The water tank in our laboratory chiller is folded from thin stainless 304 and needs a top frame for its lid to seal on. It meets water with up to 30% glycol. Dimensions are in mm from the cabinet's front left corner on the floor, x right, y back, z up.

Below it are the tank's walls, 1.2 thick, with their top edge at z = 457.5. Their inner faces are at x = 27.2 and 288.8, y = 98 and 460.

Above it, at z = 460, comes a foam gasket squeezed to 2, then the 1.2 lid. The lid is held by M4 screws through spacers 8 across:
- x = 15 and 301, at y = 129, 204, 279, 354 and 429;
- y = 87 and 471, at x = 78, 158 and 238.

A side panel at x = 2.7 and a partition at x = 314 limit the width. Nobody can reach under the frame once the tank is lagged. We need 400 a year.

A rim made by folding the walls outward would have a joint at each corner, just where the gasket has to seal. I cut the whole frame from one flat sheet, so the seat has no joint. It is stainless 304, like the walls, and is TIG welded to them.

The sheet is 2.5 mm thick because the lid's screws go straight into it. An M4 thread has a 0.7 mm pitch, so that gives 2.5 / 0.7 = 3.6 turns; the walls' 1.2 mm would give only 1.7. With tapped holes there are no loose nuts to hold under the frame. The 16 holes are drilled and tapped after laser cutting.

Outside, the frame measures 300 by 398 mm. That leaves 5 mm of metal beyond each threaded hole and at least 5 mm to panel and partition. The opening is 259.6 by 360 mm, 1 mm inside the walls all round, so their whole top edge meets the frame.

The model, in build123d:

```python
"""Tank rim. One flat frame, so that the gasket's seat has no joint."""

from math import cos, radians
from build123d import *

UP = (0, 0, 1)
DOWN = (0, 0, -1)
LEFT = (-1, 0, 0)
BACK = (0, 1, 0)
HANGING = (Align.CENTER, Align.CENTER, Align.MAX)
W = 400
D = 550
TOP = 525
T, BASE_T = 1.2, 2  # sheet, bent at an inside radius of one thickness
INSET = 12
SEAM_INSET = 16
FLOOR = 72
DECK = 336
DECK_TOP = DECK + T
M4_CLEAR = 5
COLUMN_W = 85
HOOD_X = (COLUMN_W + W) / 2
CORE_X, CORE_L, CORE_Z = 215, 260, (FLOOR + DECK) / 2
CORE_BACK = 160
FIN_Y = 92
TUBE_PITCH = 30
SOCKET = 7
TUBES = [((-1) ** i * TUBE_PITCH * cos(radians(30)) / 2, (7.5 - i) * TUBE_PITCH / 2) for i in range(16)]
FAN_CIRCLE = 250
FAN_BOLTS = [tuple(place.position)[:2] for place in PolarLocations(FAN_CIRCLE / 2, 4, 45)]
FAN_AT = (CORE_X, CORE_BACK + T, CORE_Z)
LANE_X = 382
BAY_Y = 510
HOT_TEE = (240, BAY_Y, 180)
TEE_ARM = 13
SOLENOID_L = 110
DRIER_L = 80
DRIER_Y = 426
CLIP_T = 1.2
CLIP_REACH = 17
LINE_REACH = 14
PILLAR_L = 16
CAPILLARY_PITCH = 3
CAPILLARY_TURNS = 10.5
CAPILLARY_Z = 471.2
DRIER_Z = CAPILLARY_Z + CAPILLARY_TURNS * CAPILLARY_PITCH
SOLENOID_Z = HOT_TEE[2] + TEE_ARM - SOCKET
POST_Y = BAY_Y + 9
SOLENOID_HOLES = [(-6, SOLENOID_L / 2 + z) for z in (-8, 8)]
CORE_IN, CORE_OUT = [(FIN_Y + y, CORE_Z + z) for y, z in (TUBES[0], TUBES[-1])]
FEED_CLIPS, LIQUID_CLIPS = [(LANE_X, y, CORE_IN[1]) for y in (180, 450)], [(LANE_X, y, CORE_OUT[1]) for y in (230, 480)]
TRAY_T = 2
TRAY_FLOOR = DECK_TOP + TRAY_T
TANK_X0 = 26
TANK_X1 = 290
TANK_Y0 = 98
TANK_Y1 = 460
RIM_Z = 460
TANK_X, TANK_Y, TANK_W, TANK_L = (TANK_X0 + TANK_X1) / 2, (TANK_Y0 + TANK_Y1) / 2, TANK_X1 - TANK_X0, TANK_Y1 - TANK_Y0
RIM = 18
RIM_T = 2.5
RIM_INSET = 11
SQUEEZED = 2
LID_Z = RIM_Z + SQUEEZED
LID_TOP = LID_Z + T
COLUMN_X = COLUMN_W / 2
VALVE_Z = 299
LOCK_SCREWS = [(24, -14), (24, 14)]
PUMP_X = 75
PUMP_Y = 425
PUMP_AXIS = 55
PUMP_HEAD = -65
PUMP_IN = (PUMP_X, PUMP_Y + PUMP_HEAD - 15, FLOOR + PUMP_AXIS)
PUMP_DRAIN = (*PUMP_IN[:2], PUMP_IN[2] - 34)
TRAY_OUT = (140, 370, DECK_TOP)
TANK_RETURN = (140, TANK_Y1 + T, 370)
PORTS = [(x, D - T, z) for x, z in ((COLUMN_X, VALVE_Z), TANK_RETURN[::2], (TRAY_OUT[0], 240), (TRAY_OUT[0], PUMP_DRAIN[2]))]  # outlet, return, overflow, drain
WALL_X = 314
CORE_FLANGES = [CORE_X + side * (CORE_L / 2 + INSET) for side in (-1, 1)]
SCREWS = {
    "core foot": (DOWN, [(x, y, FLOOR - BASE_T) for x in CORE_FLANGES for y in (105, 145)]),
    "core top": (UP, [(x, y, DECK_TOP) for x in CORE_FLANGES for y in (115, 145)]),
    "shroud": (BACK, [(x, CORE_BACK + T, CORE_Z + z) for x in CORE_FLANGES for z in (-95, 95)]),
    "fan": (BACK, [(CORE_X + x, FAN_AT[1] + 3, CORE_Z + z) for x, z in FAN_BOLTS]),
    "rear low": (BACK, [(x, D - T, FLOOR - 13.5) for x in (60, W / 2, W - 60)]),
    "rear deck": (BACK, [(x, D - T, DECK_TOP - INSET) for x in (80, W / 2, W - 80)]),
    "post foot": (UP, [(HOT_TEE[0], POST_Y + INSET, FLOOR + T)]),
    "post top": (UP, [(HOT_TEE[0], POST_Y + INSET, DECK_TOP)]),
    "solenoid": (BACK, [(HOT_TEE[0] + x, POST_Y + T, SOLENOID_Z + z) for x, z in SOLENOID_HOLES]),
    "feed clips": (DOWN, [(x - LINE_REACH, y, DECK_TOP - PILLAR_L - 2 * CLIP_T) for x, y, _ in FEED_CLIPS]),
    "liquid clips": (UP, [(x - LINE_REACH, y, FLOOR - BASE_T + PILLAR_L + 2 * CLIP_T) for x, y, _ in LIQUID_CLIPS]),
    "port locks": (BACK, [(x + across, y + BASE_T, z + up) for x, y, z in PORTS for across, up in LOCK_SCREWS]),
    "tank": (UP, [(TANK_X + x, y, TRAY_FLOOR + T) for y in (TANK_Y0 - 24, TANK_Y1 + 24) for x in (-70, 70)]),
    "lid sides": (UP, [(x, TANK_Y + y, LID_TOP) for x in (TANK_X0 - RIM_INSET, TANK_X1 + RIM_INSET) for y in range(-150, 151, 75)]),
    "lid ends": (UP, [(TANK_X + x, y, LID_TOP) for y in (TANK_Y0 - RIM_INSET, TANK_Y1 + RIM_INSET) for x in (-80, 0, 80)]),
    "wall foot": (UP, [(WALL_X + INSET, y, DECK_TOP + T) for y in (100, 150, 410, 500)]),
    "wall rear": (BACK, [(WALL_X + INSET, D - T, z) for z in (365, 485)]),
    "drier": (LEFT, [(WALL_X - 2 * CLIP_T, DRIER_Y + DRIER_L / 2, DRIER_Z - CLIP_REACH)]),
    "column rear": (BACK, [(COLUMN_X, D - T, TOP - SEAM_INSET)]),
    "hood rear": (BACK, [(HOOD_X + x, D - T, TOP - SEAM_INSET) for x in (-115, 115)]),
    "seam": (LEFT, [(COLUMN_W - T, SEAM_INSET, z) for z in (120, 332)] + [(COLUMN_W - T, y, TOP - SEAM_INSET) for y in (90, 300, 510)]),
    "right rear": (BACK, [(W - 14, D, z) for z in (100, 295, 490)]),
    "left rear": (BACK, [(14, D, z) for z in (100, 295, 490)]),
}


def at(point, way, x_dir=None):
    return Plane(point, x_dir=x_dir, z_dir=way).location


def ahead(point, way, distance):
    return tuple(Vector(point) + Vector(way) * distance)


def seats(*groups, below=0):
    """The screws of these groups, at some depth under their heads."""
    return [at(ahead(point, SCREWS[group][0], -below), SCREWS[group][0]) for group in groups for point in SCREWS[group][1]]


def pierce(places, d=M4_CLEAR, t=T):
    with Locations(*places):
        Cylinder(d / 2, t, align=HANGING, mode=Mode.SUBTRACT)


hole = 4
z = RIM_Z - RIM_T
t = RIM_T
hole = hole
centre = (TANK_X, TANK_Y)
window = (TANK_W - 2 * T - 2, TANK_L - 2)

with BuildPart() as blank:
    with BuildSketch(Plane.XY.offset(z)):
        with Locations((TANK_X, TANK_Y)):
            RectangleRounded(TANK_W + 2 * RIM, TANK_L + 2 * RIM, 3)
        with Locations(centre):
            RectangleRounded(*window, 3, mode=Mode.SUBTRACT)
    extrude(amount=t)
    pierce(seats("lid sides", "lid ends"), hole, LID_TOP - z)

result = blank.part
```
